On each of two rails, a plate joins two slide blocks to a welded stainless carriage, and it also trips the end sensors. The blocks are 45 mm square and centred 24 mm either side of the plate's middle, each with four M5 threads at ±15 mm along the rail and ±16 mm across. Two uprights 5 mm thick stand on the plate at -22 to -17 and 27 to 32 mm along the rail, reaching 15 mm in from one long edge; an 8 mm inductive sensor of 4 mm range looks across at 30 mm from the rail's centre line, 2.5 mm above the blocks. The more loaded plate carries about 200 N downward in light flour dust, and with two in a machine the yearly need is 800.

Both uprights stand over a slide block, so the 200 N goes straight down and the plate hardly bends. Its thickness follows from the welding and the sensor: 5 mm matches the uprights, and puts the plate's middle at the sensor's height.

It is a laser-cut blank of 304, which welds to the stainless uprights and needs no coat. At 94 x 46 mm it just covers the two blocks. The eight holes are 5.5 mm, and the play lets the blocks settle on their rail before they are tightened.

A tongue 16 mm wide sticks out 6 mm from one long edge. It passes the sensor at 1 mm, well inside its range even for stainless steel, and it is twice as wide as the sensor's face. The same plate serves both rails; on one of them the tongue is idle.

The part in CadQuery (millimetres):

```python
"""Shoe."""

import cadquery as cq

CLEAR = {3: 3.4, 4: 4.5, 5: 5.5, 6: 6.6, 8: 9.0, 10: 11.0}  # clearance holes


def square(u, v=None):
    """The corners of a pattern that reaches u and v to each side."""
    return [(a * u, b * (v or u)) for a, b in ((1, 1), (-1, 1), (-1, -1), (1, -1))]


SLIDE_AT = 24
SLIDE_HOLES = square(15, 16)
SHOE = (94, 46, 5)
SHOE_FLAG = (16, 6)


def about(middle, points):
    return [(middle[0] + u, middle[1] + v) for u, v in points]


SHOE_HOLES = [p for k in (-1, 1) for p in about((k * SLIDE_AT, 0), SLIDE_HOLES)]

# trips the end sensors
flag = (
    cq.Workplane("XY")
    .center(0, SHOE[1] / 2)
    .rect(SHOE_FLAG[0], 2 * SHOE_FLAG[1])
    .extrude(SHOE[2])
    .edges("|Z")
    .fillet(1)
)

shoe = (
    cq.Workplane("XY")
    .rect(*SHOE[:2])
    .extrude(SHOE[2])
    .edges("|Z")
    .fillet(2)
    .union(flag)
    .faces(">Z")
    .workplane(origin=(0, 0, 0))
    .pushPoints(SHOE_HOLES)
    .hole(CLEAR[5])
)

result = shoe
```
